- Left front upright of an open bookcase. It hides the edge of the side panel and stops the shelves from sliding out.
- Datum: the upright's outer face, its front face, and the base board it stands on. The bookcase is 836 high.
- The side panel is 18 thick and flush outside; its edge is 15 behind the front.
- The shelves' ends are 18.5 from the outer face, and their front edges 26.5 behind the front.
- A head rail, 25 thick, butts against the upright 42 from the outer face. Two 8 × 30 dowels hold it, 785 and 818 up and 12.5 behind the front.
- A cornice covers the top 12 mm of the front.
- It is seen from close by, in a room with polished red-brown furniture, and gets knocked by books.
- 150 a year.

Books knock this edge and people look at it, so it is solid mahogany, with the grain upright.

Its 42 mm of width reaches 23.5 mm across the end of each shelf, enough to shut the shelves in without narrowing the opening much. It is 25 mm thick there, like the head rail, so the two are flush front and back, and the shelves have 1.5 mm to swell.

Behind the outer 18 mm I rebate it by 10 mm for the side panel. The panel is then glued on its edge and on its inner face, and the corner locates itself when clamped.

The dowel holes are 18 mm deep, which leaves 24 mm of wood outside them. The outer edge is rounded to 4 mm, with a half-round groove 9 mm in to form a bead; the inner edge is rounded to 2 mm. Both ends are sawn square.

CAD program (CadQuery, mm):

```python
"""Stile left."""

import cadquery as cq

PANEL = 18
DOWEL_D, DOWEL_L = 8, 30
DOWEL_ROOM = 3  # for glue and the drill's point
DOWEL_HOLE = DOWEL_L / 2 + DOWEL_ROOM
SMALL_R = 2
BEAD_R = 4
STILE_W, STILE_T, STILE_FACE, QUIRK_X = 42, 25, 15, 9
BOOK_H = 836
HEAD_H, HEAD_DOWELS = 69, (18, 51)


def stile(length):
    """The beaded upright, rebated for a side panel."""
    quirk = cq.Workplane("XY").center(QUIRK_X, 0).circle(SMALL_R).extrude(length)
    return (
        cq.Workplane("XY")
        .polyline([(0, 0), (0, STILE_FACE), (PANEL, STILE_FACE), (PANEL, STILE_T), (STILE_W, STILE_T), (STILE_W, 0)])
        .close()
        .extrude(length)
        .edges("|Z and <X and <Y")
        .fillet(BEAD_R)
        .edges("|Z and >X and <Y")
        .fillet(SMALL_R)
        .cut(quirk)
    )


HEAD_Z = BOOK_H - HEAD_H


def make_stile_left():
    return (
        stile(BOOK_H)
        .copyWorkplane(cq.Workplane("YZ", origin=(STILE_W, 0, 0)))
        .pushPoints([(STILE_T / 2, HEAD_Z + z) for z in HEAD_DOWELS])
        .hole(DOWEL_D, DOWEL_HOLE)
    )


result = make_stile_left()
```
